- Rear end of an electric rod actuator's body; holds the drive screw's bearings. 400 a year.
- Datum: centre of its rear face on the screw's axis; x forward, y sideways, z up.
- Bearings: angular-contact pair, 22 outside, from x 3 to 17. Only the outer ring, outside 17.8 diameter, may touch. The screw passes, 12.4 at most.
- Behind: a retainer with a 21.9 nose and four M3 on a 29 circle at 45°, reaching 5.2 deep; a bracket with four M4 on y 44 x z 20, reaching 8.5, and a 2.5 dowel at z 22.5.
- Ahead, at x 24: a 55 square body, R3 corners, with a shallow serrated band on each face, a 43.6 bore 3.5 deep, M4 threads on 45 square and a 2.6 dowel hole at z -24.4.
- A 24 x 14 x 8 rubber stop ring must end at x 32. Screw heads reach x 28 there, out to radius 19.5.
- Machine bolts: two M6 from below at x 12, 31 apart, 12 of thread.
- Thrust: 1,270 N either way.

The outline and its serrated bands must run on from the body, so the block is a slice of solid 6063 extrusion and only the ends and holes are machined.

The bearing seat is bored from the rear, 22 mm and 17 deep. Its shoulder starts at 18 mm, so it touches the outer ring alone; forward thrust loads it to about 1,270 / 105 = 12 MPa. Beyond it a 14 mm hole clears the screw by 0.8 mm all round.

A 3 mm spigot centres the block in the body's bore. Its face would stand only 1 mm from the screw heads when the nut meets the rubber, so a 40 mm recess, 2 deep, gives the rubber 3 mm to squash. The ring sits 1 mm deeper still.

The tie screws' heads are sunk 5 mm, below the face that the bracket covers. Dowel holes are reamed to 2.48 mm to hold the pins, which slip into the neighbours.

CAD program (build123d, mm):

```python
"""Rear block, built standing on its rear face: z here is the brief's x (forward), x its y (sideways) and y its z (up)."""

import math
from build123d import *

BODY, CORNER_R = 55, 3
HALF = BODY / 2
REAR_L = 24
LEAD_IN, EDGE = 0.5, 0.3  # chamfers of bores and spigots; broken edges
PILOT_PLAY = 0.06
BAND_W, BAND_DEPTH = 15, 0.4
SERRATIONS, SERRATION_PITCH, SERRATION_W, SERRATION_DEPTH = 7, 2, 1.6, 0.15
SEAT_D = 43.6
REAR_SPIGOT = 3
HEAD_ROOM_D, HEAD_ROOM_L = 40, 2  # room for the nut screws while the rear bumper gives
TIE_PITCH = 45
REAR_TIE_SINK = 5
DOWEL_HOLE = 4.5
DOWEL_SEAT = 2.48
FRAME_DOWEL, BRACKET_DOWEL = (0, -24.4), (0, 22.5)
MOUNT_PITCH, MOUNT_DEPTH = 31, 13  # M6 holes of the reference face, 12 usable
THRUST_D, THRUST_W, THRUST_X = 22, 7, 3
THRUST_END = THRUST_X + 2 * THRUST_W
THRUST_RELIEF_D, THRUST_RELIEF_L, SCREW_WAY = 18, 1, 14
RETAINER_PCD = 29
RETAINER_DEPTH = 7.5
REAR_BUMPER = (24, 14, 8)
BUMPER_SINK = 1
BRACKET_BOLTS = (44, 20)
BRACKET_DEPTH = 10
PITCH = {2: 0.4, 2.5: 0.45, 3: 0.5, 4: 0.7, 5: 0.8, 6: 1}
CLEAR = {2: 2.4, 2.5: 2.9, 3: 3.4, 4: 4.5, 5: 5.5}
SINK = {2: 4.2, 2.5: 5, 3: 6, 4: 7.6}
RUN_OUT, DRILL_POINT = 2, 140  # pitches drilled past a blind thread; the drills' point angle


def grid(across, up=None):
    up = across if up is None else up
    return [(sx * across / 2, sy * up / 2) for sx, sy in ((1, 1), (-1, 1), (-1, -1), (1, -1))]


def polar(d, angles):
    return [(d / 2 * math.cos(math.radians(a)), d / 2 * math.sin(math.radians(a))) for a in angles]


def chamfered(*corners):
    """A turned outline as (diameter, z) points; a third number is the chamfer at that corner."""
    points = []
    for k, (d, z, *size) in enumerate(corners):
        if not size:
            points.append((d, z))
            continue
        for other in (corners[k - 1], corners[(k + 1) % len(corners)]):
            run = math.hypot((other[0] - d) / 2, other[1] - z)
            points.append((d + (other[0] - d) * size[0] / run, z + (other[1] - z) * size[0] / run))
    return points


def half_section(points):
    with BuildSketch(Plane.XZ) as section:
        with BuildLine():
            Polyline([(d / 2, z) for d, z in points], close=True)
        make_face()
    return section.sketch


def cutter(points):
    with BuildPart() as tool:
        revolve(half_section(points), Axis.Z)
    return tool.part


def point_of(d):
    return d / 2 / math.tan(math.radians(DRILL_POINT / 2))


def tapped_hole(m, depth):
    """A blind thread from z = 0 downward, with the tap drill's run-out and point."""
    core, drilled = m - PITCH[m], depth + RUN_OUT * PITCH[m]
    return cutter([(0, 0), (m, 0), (m, -depth), (core, -depth), (core, -drilled), (0, -drilled - point_of(core))])


def reamed_hole(d, depth):
    core, drilled = round(d - 0.1, 1), depth + 0.6
    return cutter([(0, 0), (d, 0), (d, -depth), (core, -depth), (core, -drilled), (0, -drilled - point_of(core))])


def stepped_bore(*steps):
    """Bores from z = 0 downward as (diameter, depth), with a lead-in at the mouth."""
    points, top = [(0, 0), (steps[0][0] + 2 * LEAD_IN, 0)], LEAD_IN
    for d, depth in steps:
        points += [(d, -top), (d, -depth)]
        top = depth
    return cutter(points + [(0, -top)])


def upper(points, z):
    return Locations([Pos(x, y, z) for x, y in points])


def lower(points, z=0):
    return Locations([Pos(x, y, z) * Rot(180, 0, 0) for x, y in points])


def radial(angle, r, z, aside=0):
    """A place on the side of a piece, its z pointing away from the piece's axis."""
    return Rot(0, 0, angle) * Pos(r, aside, z) * Rot(0, 90, 0)


AXIS = [(0, 0)]
TIES = grid(TIE_PITCH)
RETAINER_SCREWS = polar(RETAINER_PCD, (45, 135, 225, 315))


def block_section():
    """The body's outline, with a serrated band on each face."""
    with BuildSketch() as section:
        RectangleRounded(BODY, BODY, CORNER_R)
        floor = HALF - BAND_DEPTH
        with PolarLocations(0, 4):
            Polygon((floor, -BAND_W / 2), (HALF, -BAND_W / 2 - BAND_DEPTH), (HALF, BAND_W / 2 + BAND_DEPTH), (floor, BAND_W / 2), align=None, mode=Mode.SUBTRACT)
            with GridLocations(0, SERRATION_PITCH, 1, SERRATIONS):
                Polygon((floor - SERRATION_DEPTH, 0), (floor, -SERRATION_W / 2), (floor, SERRATION_W / 2), align=None, mode=Mode.SUBTRACT)
    return section.sketch


def broken_bar(length):
    """The body's outline with both ends' edges broken, which shows as a seam at each joint."""
    with BuildPart() as bar:
        with BuildSketch():
            RectangleRounded(BODY, BODY, CORNER_R)
        extrude(amount=length)
        chamfer(bar.edges().filter_by(Plane.XY), EDGE)
    return bar.part


length = REAR_L + REAR_SPIGOT
with BuildPart() as block:
    extrude(block_section(), REAR_L)
    add(broken_bar(REAR_L), mode=Mode.INTERSECT)
    revolve(half_section(chamfered((0, REAR_L), (SEAT_D - PILOT_PLAY, REAR_L), (SEAT_D - PILOT_PLAY, length, LEAD_IN), (0, length))), Axis.Z)
    with lower(AXIS):
        add(stepped_bore((THRUST_D, THRUST_END), (THRUST_RELIEF_D, THRUST_END + THRUST_RELIEF_L), (SCREW_WAY, length)), mode=Mode.SUBTRACT)
    with upper(AXIS, length):
        Hole(HEAD_ROOM_D / 2, HEAD_ROOM_L)
        Hole(REAR_BUMPER[0] / 2 + 0.1, HEAD_ROOM_L + BUMPER_SINK)
    with lower(TIES):
        CounterBoreHole(CLEAR[4] / 2, SINK[4] / 2, REAR_TIE_SINK)
    with lower(RETAINER_SCREWS):
        add(tapped_hole(3, RETAINER_DEPTH), mode=Mode.SUBTRACT)
    with lower(grid(*BRACKET_BOLTS)):
        add(tapped_hole(4, BRACKET_DEPTH), mode=Mode.SUBTRACT)
    with Locations(Pos(*BRACKET_DOWEL, 0) * Rot(180, 0, 0), Pos(*FRAME_DOWEL, REAR_L)):
        add(reamed_hole(DOWEL_SEAT, DOWEL_HOLE), mode=Mode.SUBTRACT)
    with Locations([radial(270, HALF, REAR_L / 2, side * MOUNT_PITCH / 2) for side in (1, -1)]):
        add(tapped_hole(6, MOUNT_DEPTH), mode=Mode.SUBTRACT)

result = block.part
```
